This plate works five film valves between two PTFE blocks. Datum: its lower seam z = 0, front-face centre x 2.5, y 0; mm.

- Blocks: 98 x 101. From y 92.5 the lower one rises 3.5 at 45°; from y 86 the upper one drops 4. The lower one's header also rises 3.5 at x -37.5 to 29.5, up to y 4.5, where its two corners are rounded 4.
- Valves below: (12.5, 17), (-30, 52), (10, 79.5); above: (-12.5, 76), (19, 76).
- Each film, 19.5 x 0.3, lies in a block recess 19.7 x 0.75, over two 2.5 holes 4.4 apart. Its rim needs 0.05 squeeze. Open, it must match a 2 duct.
- Air at 300 kPa shuts, vacuum opens. M3 elbows, 8 wide, on the left edge: y 21.5, 52, 81, 72, 63 respectively.
- M4 bolts, 630 N each: (-38.5, 29), (-41.5, 67.5), (-13.5, 7.5), (22.5, 9.5), (45.5, 28.5), (45.5, 67), (-19, 93), (25, 92.5). Dowels 3: x -38 and 43, y 10.5 and 89.
- 1,500 yearly.

The films keep liquid off this plate, so it can be steel, which backs the soft blocks. I mill 304, 12.5 thick: room for 8 wide elbows on the edge and, between the two seam steps, still 5 at the rear.

A land 19.2 across and 0.5 high reaches into each recess. That leaves 0.25 for a 0.3 film, which gives the squeeze. Behind the rim an O-ring groove, 1.15 deep, squeezes 1.5 cord by 23%.

Inside it a pocket, 12.5 across and 0.56 deep, stops the lifted film. Over a hole's edge its mean depth is about 0.45, but the film, 0.3 thick in a gap of 0.25, takes up 0.05 of that. So the opening is π × 2.5 × 0.40 = 3.1 mm², as much as the duct's. A pocket 0.5 deep would leave 0.35 and open only 2.7 mm², 12% less. The pocket's curve is smooth, so that the film bends without a crease.

Air enters each pocket through a 1.2 hole from a 1.5 gallery. The longest gallery is over 60 long, so they are gun-drilled, through the elbows' own threads; no plugs are needed. A notch 4 deep clears the header.

The model, in FreeCAD:

```python
"""Valve plate."""

import math
import FreeCAD as App
import Part
from FreeCAD import Vector

X = Vector(1, 0, 0)
Z = Vector(0, 0, 1)
PITCH = {2: 0.4, 2.5: 0.45, 3: 0.5, 4: 0.7, 5: 0.8, 6: 1, 8: 1, 10: 1, 11.11: 1.27, 12: 1.5, 16: 1.5, 30: 1, 32: 1}  # fine from M8 on; 11.11 is 7/16-20 UNF
CLEAR = {2: 2.2, 2.5: 2.9, 3: 3.4, 4: 4.3, 5: 5.3}
HEAD_X, HEAD_W, HEAD_L = 2.5, 98, 101
LEFT = HEAD_X - HEAD_W / 2
BOTTOM_T = 13
BLOCK_T = 9.5
VALVE_T = 12.5
Z_BOTTOM = 68.5
Z_DISPENSE = Z_BOTTOM + BOTTOM_T
Z_VALVE = Z_DISPENSE + BLOCK_T
STEP_MID = (92.5, 3.5)
STEP_HIGH = (86, -4)
BOLTS = [(-38.5, 29), (-41.5, 67.5), (-13.5, 7.5), (22.5, 9.5), (45.5, 28.5), (45.5, 67), (-19, 93), (25, 92.5)]
DOWELS = [(HEAD_X + s * 40.5, y) for s in (-1, 1) for y in (10.5, 89)]
DOWEL_HOLE = 3.1
AIR_HOLE = 1.5
LAND_D, LAND_H = 19.2, 0.5  # the valve films lie deep in the blocks' recesses, and raised lands of the valve plate reach in after them
VALVE_D = 12.5
VALVE_FLAT = 2
VALVE_AIR_HOLE = 1.2
LIFT = 0.56  # the film takes up 0.05 of the pocket's depth; the rest opens as much as a duct of 2
VALVE_TURN = ((VALVE_FLAT + VALVE_D) / 4, LIFT / 2)
VALVE_RING = (13, 13.4)
GLAND_W, GLAND_DEPTH = 2, 1.15
DOCK_X = -4
HEADER_W, HEADER_Y0, HEADER_Y1, HEADER_H = 67, -11, 4.5, BLOCK_T + STEP_MID[1]
HEADER_R = 4
HEADER_PLAY = 0.5
HEADER_NOTCH = HEADER_H - BLOCK_T + HEADER_PLAY
VALVES = {"barrier valve": (12.5, 17, -1, 21.5), "vent valve": (-30, 52, -1, 52), "purge valve": (10, 79.5, -1, 81),
          "isolation valve": (-12.5, 76, 1, 72), "inlet valve": (19, 76, 1, 63)}
AIR_Z = 98
ELBOW_TAP = {"depth": 4, "drilled": 5}
LINE_PAST = 1


def drill(mouth, way, d, depth):
    """A drilled hole with its point."""
    hole = Part.makeCylinder(d / 2, depth, mouth, way)
    return hole.fuse(Part.makeCone(d / 2, 0, 0.3 * d, mouth + way * depth, way))


def tap(mouth, way, d, depth, drilled):
    """A blind tapped hole."""
    return [drill(mouth, way, d - PITCH[d], drilled), Part.makeCylinder(d / 2, depth, mouth, way)]


def ring_groove(mouth, way, bore, width=GLAND_W, depth=GLAND_DEPTH):
    """A round groove; as a rule for the O-ring behind a diaphragm's rim, which it squeezes 23%."""
    r = bore / 2
    return Part.makeCylinder(r + width, depth, mouth, way).cut(Part.makeCylinder(r, depth, mouth, way))


def valve_pocket(mouth, way):
    """The stop of a lifted valve diaphragm: a flat middle and two tangent arcs."""
    rim, flat = Vector(VALVE_D / 2, 0, 0), Vector(VALVE_FLAT / 2, 0, LIFT)
    turn = Vector(VALVE_TURN[0], 0, VALVE_TURN[1])
    chord = turn - flat
    half = chord.Length / 2
    middle = flat + Vector(half, 0, -half * math.tan(math.atan2(-chord.z, chord.x) / 2))
    edges = [Part.makePolygon([rim, Vector(0, 0, 0), Vector(0, 0, LIFT), flat]).Edges,
             [Part.Arc(flat, middle, turn).toShape(), Part.Arc(turn, turn * 2 - middle, rim).toShape()]]
    pocket = Part.Face(Part.Wire(edges[0] + edges[1])).revolve(Vector(0, 0, 0), Z, 360)
    return pocket.transformed(App.Placement(mouth, App.Rotation(Z, way)).toMatrix())


def layer(t, under, over):
    """One layer of the head with the steps of its two seams; its underside is z = 0."""
    def seam(z, step):
        y, rise = step
        return [Vector(LEFT, 0, z), Vector(LEFT, y, z), Vector(LEFT, y + abs(rise), z + rise), Vector(LEFT, HEAD_L, z + rise)]
    corners = seam(0, under) + seam(t, over)[::-1]
    return Part.Face(Part.makePolygon(corners + corners[:1])).extrude(X * HEAD_W)


def stack_holes(t):
    return [Part.makeCylinder(d / 2, t + 10, Vector(x, y, -5))
            for points, d in ((BOLTS, CLEAR[4]), (DOWELS, DOWEL_HOLE)) for x, y in points]


def header(h, play=0):
    """The header; its back reaches into a notch of the valve plate."""
    x0, x1, back, r = DOCK_X - HEADER_W / 2 - play, DOCK_X + HEADER_W / 2 + play, HEADER_Y1 + play, HEADER_R + play
    block = Part.makeBox(x1 - x0, back - HEADER_Y0, h, Vector(x0, HEADER_Y0, 0))
    corners = [e for e in block.Edges
               if abs(e.CenterOfMass.y - back) < 1e-4 and abs(e.CenterOfMass.z - h / 2) < 1e-4]
    return block.makeFillet(r, corners)


def air_gallery(x, y, _, air_y):
    """Mouth, way, diameter and depth of a valve's gallery, which is drilled through the middle of its elbow's tapped hole."""
    inside = ELBOW_TAP["drilled"] / 2
    middle = Vector(LEFT + inside, air_y, AIR_Z - Z_VALVE)
    run = Vector(x, y, AIR_Z - Z_VALVE) - middle
    way = run / run.Length
    return middle - way * (inside + 0.5), way, AIR_HOLE, run.Length + inside + 0.5 + LINE_PAST


def valve_place(x, y, side, _):
    """On the steel behind a valve's diaphragm, and the way that it lifts."""
    return Vector(x, y, (VALVE_T if side > 0 else 0) + side * LAND_H), Z * -side


t, z = VALVE_T, AIR_Z - Z_VALVE
plate = layer(t, STEP_MID, STEP_HIGH)
for tool in [header(HEADER_NOTCH, HEADER_PLAY)] + stack_holes(t):
    plate = plate.cut(tool)
for valve in VALVES.values():
    air_y = valve[3]
    mouth, way = valve_place(*valve)
    plate = plate.fuse(Part.makeCylinder(LAND_D / 2, LAND_H, mouth, way)).removeSplitter()
    for tool in [ring_groove(mouth, way, VALVE_RING[1]),
                 valve_pocket(mouth, way),
                 drill(*air_gallery(*valve)),
                 drill(mouth, way, VALVE_AIR_HOLE, abs(mouth.z - z)),
                 *tap(Vector(LEFT, air_y, z), X, 3, **ELBOW_TAP)]:
        plate = plate.cut(tool)

result = plate.removeSplitter()
Part.show(result)
```
